Please design the outer cover of a robot vacuum's left wheel gearbox, which is also its swing arm. Datum: swing axis, and the gearbox's joint face.

The joint outline is a band round radii of 14.4 mm at the axis and 21.3 mm at the axle, 55.7 behind; the gearbox's inside lies 1.85 mm in from it. Bosses for 2.2 mm screws lie 22 behind, 15 up and down, and 79.5 behind. Gear pins of 2 mm, 14 and 32.9 behind, end 2 outboard. A 5 × 9 × 5 bush for the axle sits just inboard of the face and takes 10 N.

The arm pivots in a 7.3 mm cradle, 3.7 to 5.9 outboard. A spring pulls it rearward with 10 N, 29 above the axis. After 28 degrees of drop it must meet a fixed edge 12.7 behind and 25 above, and push back a switch lever by about 1 mm; that stands 6.7 behind, 30 above and 7.6 inboard. Yearly: 100,000.

One ABS moulding can close the gears, carry the pivot and take the spring, so I add no separate bracket. It is a 2.5 mm plate with the gearbox's outline, parted at the joint face.

A horn rises 30 mm from the swing axis, with a 2 mm eye for the spring. Where it leaves the plate the spring's moment is about 147 N·mm on a 2.5 × 15 mm section, or 1.6 MPa, low enough for a load that never stops. The horn's rear edge is the drop stop. A 3.5 mm finger reaches 9.5 mm inboard to press the switch.

The pivot is a 7 mm trunnion, cored at 3.6 mm to keep its wall even, with an 11 mm shoulder beside the cradle. The bush sits in a 13 mm boss inside. Blind holes 2.2 mm deep hold the gear pins' ends, backed by small bosses outside. The screws and gear pins place the cover; at the nose, where there is no screw, a 1.5 mm spigot with 0.4 mm of play is only a backstop.

The part in FreeCAD (millimetres):

```python
"""Left gear cover. The origin lies on the swing axis, x runs to the rear, y up and z outboard; the joint face is at z = 15."""

import math

import FreeCAD as App
import Part
from FreeCAD import Vector

DRAFT = 0.5
THIN = 2  # wall of the gear case
SMALL_CLEAR = 2.5
FIRST, SECOND, THIRD = (0.5, 12, 44), (0.6, 13, 50), (0.8, 12, 45)
CASE_RIM = 15
CASE_TOP = 17.5
PIN_D, PIN_L, PIN_Z = 2, 16, 1
WHEEL_W = 16
TRACK = 230
CASE_X = TRACK / 2 + WHEEL_W / 2 + 0.6  # the gear case's inner face
NOSE_R, TAIL_R = 14.4, 21.3  # the gear case round motor and axle
BUSH = (5, 9, 5)
HORN, HORN_ANGLE, HORN_R = 30, 104, (9, 6)
WELL = [(105.5, -71, 2), (142.3, -71, 2), (142.3, -48, 4), (146, -38, 2), (146, 29.5, 2), (125, 29.5, 3.5), (125, 36, 2), (105.5, 36, 2)]
WELL_WALL = 2.2


def tan(degrees):
    return math.tan(math.radians(degrees))


def polar(r, angle, about=(0, 0)):
    return about[0] + r * math.cos(math.radians(angle)), about[1] + r * math.sin(math.radians(angle))


def heading(a, b):
    return math.degrees(math.atan2(b[1] - a[1], b[0] - a[0]))


def hull(*circles):
    """The outline that a band takes round circles (centre, radius), given anticlockwise."""
    pairs = list(zip(circles, circles[1:] + circles[:1]))
    ways = [heading(a, b) - math.degrees(math.acos((ra - rb) / math.dist(a, b))) for (a, ra), (b, rb) in pairs]
    edges = []
    for k, ((a, ra), (b, rb)) in enumerate(pairs):
        turn = (ways[k] - ways[k - 1]) % 360
        edges.append(Part.Arc(*[Vector(*polar(ra, ways[k - 1] + turn * t, a), 0) for t in (0, 0.5, 1)]).toShape())
        edges.append(Part.LineSegment(Vector(*polar(ra, ways[k], a), 0), Vector(*polar(rb, ways[k], b), 0)).toShape())
    return Part.Face(Part.Wire(edges))


def slab(face, z0, z1):
    return face.translated(Vector(0, 0, z0)).extrude(Vector(0, 0, z1 - z0))


def rod(d, z0, z1, at=(0, 0)):
    return Part.makeCylinder(d / 2, z1 - z0, Vector(at[0], at[1], z0))


def peg(d, z0, z1, at=(0, 0)):
    """A round boss that runs down from z0 to z1; it narrows on the way by the draft."""
    length = z0 - z1
    return Part.makeCone(d / 2 - length * tan(DRAFT), d / 2, length, Vector(at[0], at[1], z1))


def bore(d, mouth, floor, at=(0, 0)):
    """A straight hole for a pin or shaft, with a lead-in; it runs upward."""
    lead_in = Part.makeCone(d / 2 + 0.3, d / 2, 0.3, Vector(at[0], at[1], mouth))
    return lead_in.fuse(rod(d, mouth + 0.3, floor, at))


def seat(d, mouth, floor, at=(0, 0)):
    """For a bush or bearing: it grips on a straight band at the floor, and widens from there to the mouth."""
    band = floor - 2.9
    lead_in = Part.makeCone(d / 2 + 0.35, d / 2 + 0.05, 0.3, Vector(at[0], at[1], mouth))
    taper = Part.makeCone(d / 2 + 0.05, d / 2, band - mouth - 0.3, Vector(at[0], at[1], mouth + 0.3))
    return lead_in.multiFuse([taper, rod(d, band, floor, at)])


def spacing(stage):
    return stage[0] * (stage[1] + stage[2]) / 2


ARM_L = spacing(FIRST) + spacing(SECOND) + spacing(THIRD)
ARM_SHAFTS = [(0, 0), (spacing(FIRST), 0), (spacing(FIRST) + spacing(SECOND), 0), (ARM_L, 0)]
ARM_SCREWS = [(22, 15), (22, -15), (ARM_L + TAIL_R + 2.5, 0)]
HORN_TIP = polar(HORN, HORN_ANGLE)


def arm_plan(by=0):
    return hull((ARM_SHAFTS[0], NOSE_R - by), (ARM_SHAFTS[3], TAIL_R - by))


axle, (_, bush_d, bush_l) = ARM_SHAFTS[3], BUSH
wall = WELL[1][0] - CASE_X

horn = slab(hull(((0, 0), HORN_R[0]), (HORN_TIP, HORN_R[1])), CASE_RIM, CASE_TOP)
cover = slab(arm_plan(), CASE_RIM, CASE_TOP).multiFuse([rod(6, CASE_RIM, CASE_TOP, ARM_SCREWS[2]), horn]).removeSplitter()
holes = [rod(SMALL_CLEAR, CASE_RIM - 1, CASE_TOP + 1, at) for at in ARM_SCREWS]
holes.append(rod(2, CASE_RIM - 1, CASE_TOP + 1, (HORN_TIP[0] + 3.2, HORN_TIP[1])))  # the spring's eye
for hole in holes:
    cover = cover.cut(hole)

# trunnion, pin bosses
bosses = [rod(11, CASE_TOP, wall - 0.3), rod(7, CASE_TOP, wall + WELL_WALL)]
bosses += [rod(5, CASE_TOP, CASE_TOP + 0.8, at) for at in ARM_SHAFTS[1:3]]

# bush seat, finger for the drop switch
bosses.append(peg(bush_d + 4, CASE_RIM, CASE_RIM - bush_l, axle))
bosses.append(peg(3.5, CASE_RIM, 5.5, (HORN_TIP[0] - 1.5, HORN_TIP[1])))

# spigot
spigot = slab(arm_plan(THIN + 0.25), CASE_RIM - 1.5, CASE_RIM).cut(slab(arm_plan(THIN + 1.5), CASE_RIM - 2.5, CASE_RIM + 1))
spigot = spigot.common(Part.makeBox(NOSE_R - 4, 40, 4, Vector(-NOSE_R, -20, CASE_RIM - 2.5)))
bosses.append(spigot)

cover = cover.multiFuse(bosses).removeSplitter()

cover = cover.cut(seat(bush_d - 0.06, CASE_RIM - bush_l, CASE_RIM, axle))
cover = cover.cut(rod(3.6, CASE_TOP - 0.5, wall + WELL_WALL))
for at in ARM_SHAFTS[1:3]:
    cover = cover.cut(bore(PIN_D + 0.04, CASE_RIM, PIN_Z + PIN_L + 0.2, at))

result = cover.removeSplitter()
Part.show(result)
```
